Inner half of a toy robot's left upper arm, split on a fore-and-aft plane.
- Datum: shoulder hinge axis, which lies in the split. The elbow axis is 35 mm below, square to the split.
- Outer half: a screw boss 22.3 mm below the datum with a 4 mm spigot, 1 mm proud, for a 2.3 x 8 mm tapping screw; a 2.25 mm peg, 3.5 mm long, 6.7 mm above.
- Shoulder cap: hinge bosses of 7.2 mm behind and 4.6 mm in front, slightly tapered; a thrust rib 5.3 mm ahead; a 14 x 2 mm rubber ring seated 6.85 mm behind. Room round the hinge: 10.9 mm radius. Slot ends stand 6.1 mm off the arm's centreline at 12° and 120° of lift.
- Forearm: swings 0 to 90° forward; hanging straight, its shell starts 5 mm below the elbow axis and reaches 10.4 mm ahead of it and 11 mm behind; 14 mm ear 10.85 mm inward of the split, with a 7.2 mm boss and a 7 x 1.5 mm rubber ring; 19.5 mm bore.
- Loads: 70 N along the arm, 0.45 N m at a stop.
- 100,000 a year.

A hollow half shell with two crossing bearings suits injection-moulded ABS. The wall is 1.6 mm.

The top is half of a disc, 21 mm across and 10.6 mm thick. It fits the 10.9 mm radius, and its thickness squeezes the ring behind it to about 1.55 mm. Its bores, 7.6 and 5 mm, lie in the split, so they need no slide. A 12 mm stem meets the slot's ends.

At the elbow a 19 mm barrel ends 9.7 mm from the split. That leaves 1.15 mm for the 1.5 mm ring, which holds the forearm's pose. The shell is cut to the forearm's sweep, and the two ends of that cut are the elbow's stops.

The screw goes in from this side, which faces the body. Its 4.9 mm well has a 2.4 mm floor, so 5.6 mm of the screw passes the split. A seat for the spigot and a hole for the peg keep the halves in line.

The part in FreeCAD (millimetres):

```python
"""Left upper arm inner."""

import math
import FreeCAD as App
import Part
from FreeCAD import Vector

X, Y, Z = Vector(1, 0, 0), Vector(0, 1, 0), Vector(0, 0, 1)  # the robot's left, its back, up
WALL = 1.6
RIB = 1.1  # at its free edge
DRAFT = math.tan(math.radians(0.7))  # bosses, ribs and holes
END_DRAFT = math.tan(math.radians(1))  # flat ends of a shell
CROWN = math.tan(math.radians(4))  # both halves of a shell lean in from their seam
FAR = 36  # deeper than any shell
PLAY = 0.25  # moulded running fits, on the diameter
PILOT_DEEP, BOSS_D = 18, 4.6
SPIGOT_D, SPIGOT_H = 4, 1
WELL_D, WELL_BOSS_D, WELL_FLOOR, CLEAR_D = 4.9, 7.2, 2.4, 2.6
PEG_D, PEG_H = 2.4, 3.5  # locating pegs of trim and shells
UPPER_ARM, FOREARM = 35, 35
ELBOW_RANGE = (0, 90)
DISC_D, DISC_T, STEM_W = 21, 10.6, 12  # the upper arm's head, which turns in the cap
DISC_PEG_Z = 6.7  # a peg in it clocks the arm's halves
BICEPS = [(-41, -10.6, 10.6, 11.6, 3.5, 3.5), (-26, -11, 11, 12, 3.5, 3.5), (-21.3, -11, 11, 11.8, 3.5, 3.5), (-19.5, -9.8, 9.8, 10.3, 3.3, 3.3), (-17.3, -6.8, 6.8, 6.8, 2.5, 2.5)]
FOREARM_ROWS = [(0.3 - FOREARM, -8.7, 8.7, 9.3, 3.5, 3.5), (-27, -9.8, 10, 10.8, 4, 4.3), (-17, -10.6, 11.8, 12.6, 4.3, 5), (-9, -10.6, 11.8, 13.1, 4, 4.5), (-5, -10.4, 11, 13, 3.3, 3.3)]
BARREL_D = 19
BARREL_X = 9.7
ELBOW_EAR_D = 14
BICEPS_SCREW_Z = -22.3


def spot(way, u, z, h=0):
    """The point u along a seam, z up and h off the seam, for the half that lies toward way."""
    return Vector(0, u, z) + way * h


def curve(points, edge):
    """A curve that rounds the corners of a polygon: fully, or within about edge of each corner on the longer sides."""
    poles = [points[0]]
    for a, b, tight in zip(points, points[1:], edge):
        step = (b - a).normalize() * min(2 * tight, (b - a).Length / 3)
        poles += [a + step, b - step, b] if tight else [b]
    spline = Part.BSplineCurve()
    spline.buildFromPoles(poles, False, 2)
    return spline.toShape()


def moved_in(points, gaps, closed=True):
    """An anticlockwise polygon with each side moved inward by its gap."""
    points = [Vector(*p) for p in points]
    sides = [(b - a).normalize() for a, b in zip(points, points[1:] + points[:1] * closed)]
    out = []
    for k, point in enumerate(points):
        i, j = (k - 1, k) if closed else (max(k - 1, 0), min(k, len(sides) - 1))
        m, n = Z.cross(sides[i]), Z.cross(sides[j])
        if abs(m.cross(n).z) < 0.3:
            out.append(point + (m + n) * ((gaps[i] + gaps[j]) / 2 / (1 + m.dot(n))))
        else:
            out.append(point + (m * (gaps[i] - m.dot(n) * gaps[j]) + n * (gaps[j] - m.dot(n) * gaps[i])) * (1 / (1 - m.dot(n) ** 2)))
    return out


def arch(low, top, high, low_u, low_h, top_u, top_h, bulge):
    """Half a section, from top to low along the seam and high above it. Each corner is cut u wide and h high; bulge 0 leaves the cut flat, 0.3 rounds it."""
    corners = []
    for end, u, h, inward in ((top, top_u, top_h, -1), (low, low_u, low_h, 1)):
        h = min(h, 0.8 * high)
        side = Vector(end + inward * CROWN * (high - h), high - h, 0)
        face = Vector(end + inward * (CROWN * (high - h) + u), high, 0)
        middle = (side + face) * 0.5
        corners.append([Vector(end, 0, 0), side, middle + (Vector(side.x, high, 0) - middle) * bulge, face])
    return corners[0] + corners[1][::-1]


def inside(sections, wall):
    """The sections of the room that leaves an even wall within the given ones."""
    def at(z):
        (z0, lower), (z1, upper) = next((pair for pair in zip(sections, sections[1:]) if z <= pair[1][0]), sections[-2:])
        return [a + (b - a) * ((z - z0) / (z1 - z0)) for a, b in zip(lower, upper)]

    def stands_out(z, other):
        here, there = at(z), at(other)
        return [(c + d - a - b).dot((b - a).normalize().cross(Z)) / 2 for a, b, c, d in zip(here, here[1:], there, there[1:])]

    levels = [sections[0][0] + wall]
    for z, _ in sections[1:-1]:
        slopes = [(math.atan(-below / 0.1), math.atan(above / 0.1)) for below, above in zip(stands_out(z, z - 0.1), stands_out(z, z + 0.1))]
        z += max((wall * math.sin((a + b) / 2) / math.cos((a - b) / 2) for a, b in slopes), key=abs)
        if levels[-1] + 0.9 < z < sections[-1][0] - wall - 0.9:
            levels.append(z)
    out = []
    for z in [*levels, sections[-1][0] - wall]:
        around = [[wall * math.cos(turn) - d for d in stands_out(z, z + wall * math.sin(turn))] for turn in map(math.radians, range(-75, 76, 15))]
        out.append((z, moved_in(at(z), [max(gaps) for gaps in zip(*around)], closed=False)))
    return out


def hull(sections, way, creases=(), wall=0, edge=2):
    """Half a body, lofted upward through (z, arch) sections, with a crease at the listed heights; with wall, the room in it. It runs a little past its seam."""
    sections = inside(sections, wall) if wall else sections
    past, wires = 2 if wall else 1, []
    for k, (z, points) in enumerate(sections):
        first, last = (a + (a - b) * ((a.y + past) / (b.y - a.y)) for a, b in (points[:2], points[:-3:-1]))
        lean = END_DRAFT * ((k == 0) - (k == len(sections) - 1))
        poles = [spot(way, p.x, z + lean * p.y, p.y) for p in (first, *points[1:-1], last)]
        wires.append(Part.Wire([curve(poles, [edge, 0, 0, edge, 0, 0, edge]), Part.LineSegment(poles[-1], poles[0]).toShape()]))
    cuts = [0, *(k for k, (z, _) in enumerate(sections[:-1]) if k and (wall or z in creases)), len(wires) - 1]
    faces = [Part.Face(wires[0]), Part.Face(wires[-1])]
    for a, b in zip(cuts, cuts[1:]):
        faces += Part.makeLoft(wires[a:b + 1], False, b == a + 1, False, 8).Faces
    skin = Part.Compound(faces)
    skin.sewShape()
    return Part.Solid(skin.Shells[0])


def slab(points, way, levels):
    """An outline of (u, z) points lofted toward way through levels of (h, inset)."""
    if sum(a[0] * b[1] - a[1] * b[0] for a, b in zip(points, [*points[1:], points[0]])) < 0:
        points = points[::-1]
    wires = []
    for h, inset in levels:
        ring = [spot(way, p.x, p.y, h) for p in moved_in(points, [inset] * len(points))]
        wires.append(Part.makePolygon(ring + ring[:1]))
    return Part.makeLoft(wires, True, True)


def wall_of(points, way, start=-3, end=FAR):
    """A rib or pocket with this outline at the seam, which widens by its draft away from the seam."""
    return slab(points, way, [(start, -DRAFT * start), (end, -DRAFT * end)])


def tower(points, way, start=-3, end=FAR):
    """A notch or block with this outline at the seam, which narrows by its draft away from the seam."""
    return slab(points, way, [(start, DRAFT * start), (end, DRAFT * end)])


def oblong(u0, u1, z0, z1):
    return [(u0, z0), (u1, z0), (u1, z1), (u0, z1)]


def rod(at, way, start, end, d, d_end=None):
    """A cylinder or cone on the line from at toward way."""
    base, axis = at + way * start, way * math.copysign(1, end - start)
    if d_end:
        return Part.makeCone(d / 2, d_end / 2, abs(end - start), base, axis)
    return Part.makeCylinder(d / 2, abs(end - start), base, axis)


def post(at, way, d, start=-3, end=FAR):
    """A boss of diameter d at its point at, which widens by its draft toward way."""
    return rod(at, way, start, end, d + 2 * DRAFT * start, d + 2 * DRAFT * end)


def pin_hole(at, way, d, straight=0, deep=PILOT_DEEP):
    """The hole that a core pin leaves: d across at its mouth and as far as straight, and tapered from there."""
    return rod(at, way, -4, straight, d).fuse(rod(at, way, straight, deep, d, d - 1.6 * DRAFT * (deep - straight)))


def well(at, way):
    return post(at + way * WELL_FLOOR, way, WELL_D, 0)


def well_boss(at, way):
    """The boss round a screw's well, with a seat for the spigot and the hole through its floor."""
    boss = post(at, way, WELL_BOSS_D)
    return boss.cut(rod(at, way, -4, SPIGOT_H, SPIGOT_D + 0.15)).cut(rod(at, way, 0, WELL_FLOOR + 1, CLEAR_D))


def peg_hole(at, way, deep=PILOT_DEEP):
    return pin_hole(at, way, PEG_D, PEG_H - 0.5, deep).fuse(rod(at, way, -0.2, 0.3, PEG_D + 0.7, PEG_D - 0.1))


def socket(at, way):
    """The boss that takes a peg."""
    return post(at, way, BOSS_D).cut(peg_hole(at, way))


def shell(skin, hollow):
    """A half shell: its skin less its hollow, cut at the seam."""
    half = Part.makeBox(FAR, 2 * FAR, 3 * FAR, Vector(-FAR, -FAR, -2 * FAR))
    return skin.cut(hollow).common(half).removeSplitter()


def arm_hull(rows, way, creases=(), wall=0):
    return hull([(z, arch(front, rear, half, a, a, b, b, 0.1)) for z, front, rear, half, a, b in rows], way, creases, wall)


def arm_head(way, wall=0):
    """The disc that turns in the cap, and its stem; with wall, the room in them."""
    low = BICEPS[-1][0] - 2.5 - wall
    disc = Part.makeCylinder(DISC_D / 2 - wall, 2 * DISC_T, Vector(0, -DISC_T, 0), Y)
    stem = Part.makeBox(STEM_W - 2 * wall, 2 * DISC_T, -low, Vector(wall - STEM_W / 2, -DISC_T, low))
    head = disc.fuse(stem).removeSplitter()
    return head.common(tower(oblong(wall - DISC_T / 2, DISC_T / 2 - wall, low + 0.5, DISC_D), way, -1 - wall))


def elbow_sweep(way, grow=0):
    """What the forearm sweeps from straight to fully bent: its two ends are the elbow's stops."""
    top, front = FOREARM_ROWS[-1][0] + 0.03, FOREARM_ROWS[-1][1] - 0.15
    bend = App.Rotation(X, -ELBOW_RANGE[1])
    bent = [bend.multVec(Vector(0, y, z)) for y, z in ((front - 0.5, top - 12), (front, top), (0, top))]
    points = [*((p.y, p.z) for p in bent), (0, top), (16, top), (16, -16), (-20, -16)]
    return slab([(y, z - UPPER_ARM) for y, z in points], way, [(-3, 3 * DRAFT - grow), (20, -20 * DRAFT - grow)])


def make_left_upper_arm_inner():
    way, centre = X * -1, Vector(0, 0, 0)
    elbow, screw, clock = Z * -UPPER_ARM, Z * BICEPS_SCREW_Z, Z * DISC_PEG_Z

    skin = arm_hull(BICEPS, way, (BICEPS[2][0],))
    skin = skin.cut(elbow_sweep(way)).cut(post(elbow + way * BARREL_X, way, ELBOW_EAR_D + 0.9, 0))
    skin = skin.fuse(arm_head(way)).fuse(rod(elbow, way, -1, BARREL_X, BARREL_D, BARREL_D - 0.3)).removeSplitter()
    skin = skin.cut(well(screw, way))

    hollow = arm_hull(BICEPS, way, wall=WALL)
    hollow = hollow.cut(elbow_sweep(way, WALL)).cut(post(elbow + way * (BARREL_X - WALL), way, BARREL_D - 1, 0))
    hollow = hollow.fuse(arm_head(way, WALL))
    hollow = hollow.fuse(rod(elbow, way, -2, BARREL_X - WALL, BARREL_D - 2 * WALL, BARREL_D - 2 * WALL - 0.3)).removeSplitter()
    hollow = hollow.cut(well_boss(screw, way))
    hollow = hollow.cut(socket(clock, way))
    hollow = hollow.cut(wall_of(oblong(-RIB, RIB, DISC_PEG_Z + PEG_D / 2 + 0.4, DISC_D / 2), way))
    hollow = hollow.fuse(rod(elbow, way, 5, BARREL_X + 1, WELL_BOSS_D + 0.25 + PLAY))
    hollow = hollow.fuse(rod(centre, Y, 1, DISC_T, WELL_BOSS_D + 0.15 + PLAY))
    hollow = hollow.fuse(rod(centre, Y * -1, 1, DISC_T, BOSS_D + 0.15 + PLAY)).removeSplitter()

    return shell(skin, hollow)


result = make_left_upper_arm_inner()
Part.show(result)
```
